In three joints of a robot arm, a servo motor drives a toothed belt. This part holds the motor in a window of the cast wall and lets a fitter tension the belt by moving it 2 mm either way.

Take the motor's axis as zero, with x along the belt. The motor is 80 mm square, with a 70 mm pilot 2.5 mm high and four M5 threads on a 90 mm circle at 45°. It goes in from the belt side and hangs through the window, which is 92 mm along x and 84 mm across. The wall has four M6 threads, 22 mm either way along x and 50 mm either way across. In two of the joints the wall is the floor of a pocket, whose outer end is an arc of 65.2 mm radius about the motor's axis at mid travel. The belt's lower edge runs 13.5 mm above the wall. At peak the belt pulls with about 325 N at the teeth, besides its tension. The joint is closed and dry. Make 450 a year.

The part must slide, then clamp hard. A flat plate with slots does both, so I laser-cut it from 4 mm S235, tumble it and zinc plate it.

It is 86 x 114 mm. Across the belt it overlaps the 84 mm window by 15 mm at each end, and those two strips carry it. Four 6.6 mm slots, 4 mm between their end centres, give the 2 mm each way. The motor keeps 4 mm of room along the window even at the end of that travel. The plate's corners have less room in the pocket: rounded to only 18.6 mm, they would reach 65.2 mm at full outward travel and touch its end. So I round them to 22 mm, which leaves 1.3 mm.

Friction holds the setting: four M6 screws at about 9 kN and a coefficient of 0.15 give 5.4 kN, far above the belt's pull. But straight on the slots' edges, the M6 cap heads would bear on about 13 mm² each. That is 700 MPa, where S235 stands about 490, so they would sink in and lose preload. So I put a washer 12 mm across and 1.6 mm thick under each head, which bears on about 52 mm² and brings the plate down to about 170 MPa; the heads end 11.6 mm above the wall, still under the belt. The pilot hole is 70.4 mm, so the pilot centres the motor closely enough for a belt. M5 button heads 2.75 mm high end 6.75 mm above the wall, well under the belt.

CAD program (OpenSCAD, mm):

```openscad
// Large motor plate.

$fn = 192;

// ISO 273 medium
CLEAR_5 = 5.5;
CLEAR_6 = 6.6;

// motor
pilot = 70;
pcd = 90;

// mount
screws = [44, 100];
plate = [86, 114];
t = 4;

TENSION = 2;  // travel of a motor plate, each way
CORNER = 22;  // radius, which clears the pocket's end by 1.3 at full travel

eps = 0.01;

module grid(w, h) {
    for (x = [-w / 2, w / 2], y = [-h / 2, h / 2])
        translate([x, y]) children();
}

module polar(pcd, count, start = 0) {
    for (k = [0 : count - 1])
        rotate(start + 360 * k / count) translate([pcd / 2, 0]) children();
}

module slot(length, d) {
    hull()
        for (x = [-length / 2, length / 2])
            translate([x, 0]) circle(d = d);
}

module motor_plate() {
    difference() {
        linear_extrude(t)
            offset(r = CORNER)
                square([plate[0] - 2 * CORNER, plate[1] - 2 * CORNER], center = true);

        translate([0, 0, -eps])
            linear_extrude(t + 2 * eps) {
                circle(pilot / 2 + 0.2);
                polar(pcd, 4, 45) circle(d = CLEAR_5);
                grid(screws[0], screws[1])
                    slot(2 * TENSION, CLEAR_6);  // a washer 12 x 1.6 goes under each screw's head
            }
    }
}

motor_plate();
```
